Clean air enters the work space of a laminar flow bench through a pleated filter, which a finger or a vessel would tear. We need a screen in front of it.

- It lies on the filter's front rim and comes out with the filter. The filter stands upright, so the screen is bonded to the rim with sealant.
- The pleated area is 732 x 427 mm. The rim around it is 15 mm wide.
- A foam gasket on the outer part of the rim leaves 740 x 435 mm free. The screen must not touch the gasket.
- The squeezed gasket leaves 5.2 mm between the rim and the wall in front. The screen must stay within that.
- Air flow up to 0.19 m³/s, spread evenly. The screen may add at most 2 Pa.
- No fingertip may pass.
- It is wiped with 70% ethanol.
- We build 1,000 benches a year, with one screen each.

A guard this close to the filter has to be thin and mostly open. I take 0.8 mm DC01 with 3,456 slots of 3.5 x 15 mm. A fingertip can't enter 3.5 mm. The slots repeat every 5 and 17 mm, so 52.5 / 85 = 62% of the field is open. Together they give 0.18 m², and the air passes at 0.19 / 0.18 = 1.05 m/s. That is a velocity pressure of about 0.7 Pa, against 2 Pa allowed.

The outline is 738 x 433 mm. It clears the gasket by 1 mm all round and rests on 3 mm of rim. A plain margin of at least 9 mm keeps slots away from that bearing edge.

A turret punch with a cluster tool makes several slots at each stroke, where a laser would have to pierce every one. The webs are 1.5 and 2 mm, wider than the sheet is thick, so they survive punching. The sheet is levelled afterwards and powder-coated.

The model, in CadQuery:

```python
"""Outlet screen."""

import cadquery as cq

T_SCREEN = 0.8
FILTER = (762, 457)
FILTER_FOAM_W = 11
SCREEN = [side - 2 * (FILTER_FOAM_W + 1) for side in FILTER]
SCREEN_SLOT, SCREEN_STEP, SCREEN_COUNT = (3.5, 15), (5, 17), (144, 24)


def screen_slots():
    (dx, dy), (columns, rows) = SCREEN_STEP, SCREEN_COUNT
    return [((i - (columns - 1) / 2) * dx, (j + i % 2 / 2 - rows / 2 + 0.25) * dy) for i in range(columns) for j in range(rows)]


size = SCREEN
thickness = T_SCREEN
field = 4 * SCREEN_STEP[0]
slots = screen_slots()

count = round(size[0] / field)
seams = [-size[0] / 2, *[(k - count / 2) * field for k in range(1, count)], size[0] / 2]
strips = [
    cq.Workplane("XY")
    .moveTo((a + b) / 2, 0)
    .rect(b - a, size[1])
    .pushPoints([p for p in slots if a < p[0] < b])
    .rect(*SCREEN_SLOT)
    .extrude(thickness, clean=False)
    .val()
    for a, b in zip(seams, seams[1:])
]

result = cq.Workplane("XY").newObject(strips).combine(clean=False)
```
